- Slows the loss of heat through the back of a warm rack, in a bench incubator shaker for microplates.
- It covers a flat aluminium wall, 126 mm wide and 110.5 mm high. The wall runs at up to 60 C in rooms of 18 to 25 C, and may reach 90 C after a fault.
- Six hexagonal standoffs, 5.5 mm across flats, stand on the wall. They are 58.5 mm to each side of its vertical centre line, at 31.5, 67.5 and 103.5 mm above its lower edge.
- The standoffs carry a circuit board 6 mm behind the wall. Nothing may press on the board.
- Hall sensors on the board read magnets through the wall, so nothing magnetic may lie between.
- Wall and board move together round a circle of 1 mm radius, at up to 1,200 rpm.
- 300 a year.

The wall needs a light, non-magnetic layer that fits between six standoffs and stays off the board. I cut it from foam sheet with a steel-rule die, which is cheap enough for 300 a year, and glue it to the wall. The grade must stand 90 C.

- **Thickness 4 mm.** This leaves 2 mm of air in front of the board. At 0.04 W/mK and 42 K the foam passes at most 0.04 x 0.0120 m² x 42 / 0.004 = 5.0 W.
- **Width 109 mm.** The sheet passes between the two rows of standoffs, at least 0.8 mm clear of their corners, and needs no holes. At the wall's full width, only about 1.3 mm of foam would be left outside each standoff, and it would tear. The price is a bare strip of 8.5 mm along each side.
- **Height 110.5 mm.** It covers the wall from bottom to top.

The corners are rounded to 2 mm.

CAD program (CadQuery, mm):

```python
"""Rear insulation.

x is measured from the wall's vertical centre line, y upward from the bench.
The wall's lower edge is at y = 84.5.
"""

import cadquery as cq

RACK_Z = 134
PITCH = 36
LEVELS = [RACK_Z + k * PITCH for k in (-1, 0, 1)]
DECK_T = 2.5
DECK_DOWN = 11
DECKS = [LEVELS[0] - DECK_DOWN + k * PITCH for k in range(4)]  # upper faces of the rack's three floors and of its top
RACK_LOW = DECKS[0] - DECK_T
RACK_H = 3 * PITCH + DECK_T
MID_Z = RACK_LOW + RACK_H / 2
END_X = 58.5
REAR_FOAM_T = 4

foam = (
    cq.Workplane("XY")
    .center(0, MID_Z)
    .rect(2 * END_X - 8, RACK_H)
    .extrude(REAR_FOAM_T)
    .edges("|Z")
    .fillet(2)
)

result = foam
```
